This is the piston rod of a 15 mm stroke pallet stopper, and it also houses the damper. Heights are from the cylinder's mounting face, with the rod fully out.

- Guide: a 16 mm bush from -6.8 to 3.2, then a seal and a wiper up to 8.3.
- Head: underside at 29, thread M15 x 1, 6.5 mm deep to its seat, tightened to 10 N m while the rod is held.
- Damper: 10 mm across, standing on a 3 mm seat whose underside is at -8.8; it enters from above.
- Piston end: a 2.5 mm washer with a 10.2 mm bore bears at -12. The piston behind it has a 10 mm bore, 11.5 mm long, that widens to 10.8 over the next 2.5 mm. No air may pass between the two.

Loads are 130 N sideways at 68, carried by the bush and a piston ring at -27.4, with 314 N of push and 113 N of pull. 3,000 a year.

The damper decides the section: a 10.1 mm pocket inside a 16 mm rod leaves 2.9 mm of wall. At the bush, 130 N x 69.8 mm over 333 mm³ is 27 MPa. The 10 mm stub under the shoulder is weaker, at 56 MPa, still low for normalised C45.

I turn it from bar, grind it to 15.93 mm and hard chrome it by 0.02 mm per side for the seal. A 15 mm neck below the thread has two flats for a spanner under the head, and a 1.5 mm long taper below the neck leads the seal on. On the full diameter, flats 14 mm apart would cut through the taper and end in a square ledge almost 1 mm high, which would nick the seal as the rod is pushed through. On the neck they end 0.2 mm above the taper. The seal's lips are 15.5 mm across when free, and the rod already runs in the bush when the flats reach them, so they pass the flats without touching. The taper ends at 24, so with the rod in it stays 0.7 mm above the wiper.

The flats are 13 mm apart, which makes them 7.5 mm wide on the neck. With a 3 mm thick spanner, 10 N m over 5 mm is 2,000 N on 11 mm² of each flat, or 180 MPa on average. Flats 14 mm apart would be only 5.4 mm wide there and take 345 MPa, past the yield of normalised C45. The wall behind the flats is 1.45 mm, and the side load bends the rod there with 24 MPa, less than at the bush.

The stub is 10.03 mm, a light press in the piston, with a groove for a 1 mm O-ring. An 8 mm drilling leaves its end 1 mm thick. Once the piston is on, that end is flared by 8 % into the widening, which holds the piston without a nut. The flare carries more than the rod's 113 N pull, as air also gets under the shoulder: 314 N less 79 N for the stub's own area is 235 N. Over the widening's 13 mm² that is 18 MPa, which is low for both metals.

The part in CadQuery (millimetres):

```python
"""Rod. Of normalised bar, hollow for the absorber; the stub carries the piston, and its thin end is flared into the piston's countersink."""

from math import radians, sqrt, tan
import cadquery as cq

ROD_D = 16
EDGE = 0.3
SEAL_RAMP = 1.5
SPIGOT_L = 10
BUMPER_T = 2
WASHER_T = 2.5
RIVET_D, RIVET_GRIP, RIVET_LAND, RIVET_BORE, RIVET_HOLLOW = 10, 0.03, 11.5, 8, 4  # the rod's stub, pressed into the piston
FLARE_D = 10.8
FLARE_L = 2.5
STUB_GROOVE_ROOT = 8.4
STUB_GROOVE_AT = 5
STUB_GROOVE_W = 1.3
SHOULDER_Z = -SPIGOT_L - BUMPER_T
PISTON_Z = SHOULDER_Z - WASHER_T
ROD_GROUND_D = 15.93  # 16 f8 once it carries 20 microns of chrome
HEAD_Z = 29
ROD_THREAD_D = 15
ROD_THREAD_L = 6.5
ROD_THREAD_PAST, ROD_RUN_OUT, ROD_END_D, ROD_MOUTH_D = 0.5, 3, 13.7, 10.5  # the run-out is a neck that the seal's lips clear
FLATS_AF, FLATS_W = 13, 3.3  # spanner flats on the neck, from the head down to just above the seal's taper
BASE_H = 9
BLOCK_RECESS = 1.5
ABSORBER_L = 45
POCKET_D = 10.1
SEAT_T = 3
ABSORBER_PLAY = 0.3
ABSORBER_TOP = BASE_H + BLOCK_RECESS - ABSORBER_PLAY
POCKET_Z = HEAD_Z + ABSORBER_TOP - ABSORBER_L - SEAT_T

FLARE_Z = PISTON_Z - RIVET_LAND
RIVET_END = FLARE_Z - FLARE_L
STUB_GROOVE_Z = PISTON_Z - STUB_GROOVE_AT
ROD_TOP = HEAD_Z + ROD_THREAD_L
ROD_THREAD_Z = HEAD_Z - ROD_THREAD_PAST
ROD_END = [(ROD_END_D / 2, ROD_TOP), (ROD_THREAD_D / 2, ROD_TOP - (ROD_THREAD_D - ROD_END_D) / 2), (ROD_THREAD_D / 2, ROD_THREAD_Z - ROD_RUN_OUT),
           (ROD_GROUND_D / 2, ROD_THREAD_Z - ROD_RUN_OUT - SEAL_RAMP)]

r, rivet, bore = ROD_GROUND_D / 2, (RIVET_D + RIVET_GRIP) / 2, RIVET_BORE / 2
moved = (rivet**2 + rivet * FLARE_D / 2 + FLARE_D**2 / 4) - 3 * (rivet**2 - bore**2)
mouth = (sqrt(4 * moved - 3 * bore**2) - bore) / 2  # the flare keeps the tube's volume
hollow_z = RIVET_END + RIVET_HOLLOW
point = 140  # the blind hole in the stub ends in the drill's point

rod = (
    cq.Workplane("XZ")
    .polyline([(0, hollow_z + bore / tan(radians(point / 2))), (bore, hollow_z), (bore, FLARE_Z), (mouth, RIVET_END), (FLARE_D / 2, RIVET_END),
               (rivet, FLARE_Z), (rivet, SHOULDER_Z), (r - EDGE, SHOULDER_Z), (r, SHOULDER_Z + EDGE), *ROD_END[::-1],
               (ROD_MOUTH_D / 2, ROD_TOP), (POCKET_D / 2, ROD_TOP - (ROD_MOUTH_D - POCKET_D) / 2), (POCKET_D / 2, POCKET_Z), (0, POCKET_Z)])
    .close()
    .revolve(360, (0, 0, 0), (0, 1, 0))
)

stub_groove = (
    cq.Workplane("XY", origin=(0, 0, STUB_GROOVE_Z - STUB_GROOVE_W))
    .circle(ROD_D / 2)
    .circle(STUB_GROOVE_ROOT / 2)
    .extrude(STUB_GROOVE_W)
)

flats = (
    cq.Workplane("XY", origin=(0, 0, HEAD_Z - FLATS_W))
    .rarray(1, FLATS_AF + ROD_D, 1, 2)
    .rect(ROD_D, ROD_D)
    .extrude(FLATS_W)
)

result = rod.cut(stub_groove).cut(flats)
```
